At the end of a roller track, two stops catch a magazine of up to 100 kg before it hits the sheet-metal apron. The operator then tilts the magazine over them on to a trolley.

- Arrival speed 0.11 m/s; the roller drive may go on pushing with 120 N.
- Heights from the top of the rollers: the magazine's base runs at 0, and the apron ends at +4.
- The stops should stand clear of the apron's edge but be no more than 8 mm high, to keep the tilt small.
- Apron: steel, 2 mm thick, with two 4.5 mm holes for each stop, 28 mm apart, at -4. Screws come from outside.
- The magazine should rest no more than 20 mm from the apron.
- The magazine's aluminium edge must not be dented.
- 200 a year, with no money for moulds.

A plain block of acetal is softer than the magazine's edge, slides well when the magazine is dragged over it, and is quickly milled at this number. It is cut from one side, then turned over and faced.

The block is 20 mm high and centred on the screw holes, so it reaches +6: 2 mm above the apron and within the 8 allowed. The 50 mm length covers both screws with 11 mm beyond each. The depth of 17 mm holds M4 threads 11.5 mm deep, and the front stays closed.

Each stop takes half the energy: 0.5 × 100 × 0.11² / 2 = 0.3 J. The magazine strikes a strip of 6 x 50 mm. If the block alone gave way, its stiffness of about 49 kN/mm would lead to some 5.4 kN, or 18 MPa, against a yield near 65. The thin apron also gives, so the real blow is softer. The four edges along the depth have a 3 mm radius.

The part in OpenSCAD (millimetres):

```openscad
// End stop. z = 0 lies on the apron, and z points toward the magazine; y is up, and y = 0 is the screws' height, 4 below the top of the rollers.

$fn = 96;

PITCH = 0.7;
RAIL_Y = 378;
WALL_DATUM = 34;
MAGAZINE_Y = RAIL_Y - WALL_DATUM;
LIFT_Y = 282;
CARRIAGE_Y = LIFT_Y + 30;
CARRIAGE_T = 15;
CARRIAGE_BACK = CARRIAGE_Y + CARRIAGE_T;
STOP_BLOCK = [50, 20, MAGAZINE_Y - CARRIAGE_BACK];
STOP_PITCH = 28;
CORNER_R = 3;
eps = 0.01;

module rounded_rectangle(length, height, r) {
    offset(r = r)
        square([length - 2 * r, height - 2 * r], center = true);
}

// A blind tapped hole: the thread, and the tap drill three pitches deeper, with its point.
module tap(size, pitch, depth) {
    core = size - pitch;
    floor_z = depth + 3 * pitch;
    rotate_extrude()
        polygon([
            [0, -eps],
            [size / 2, -eps],
            [size / 2, depth],
            [core / 2, depth],
            [core / 2, floor_z],
            [0, floor_z + 0.3 * core]
        ]);
}

difference() {
    linear_extrude(height = STOP_BLOCK[2])
        rounded_rectangle(STOP_BLOCK[0], STOP_BLOCK[1], CORNER_R);
    for (side = [-1, 1])
        translate([side * STOP_PITCH / 2, 0, 0])
            tap(4, PITCH, 11.5);
}
```
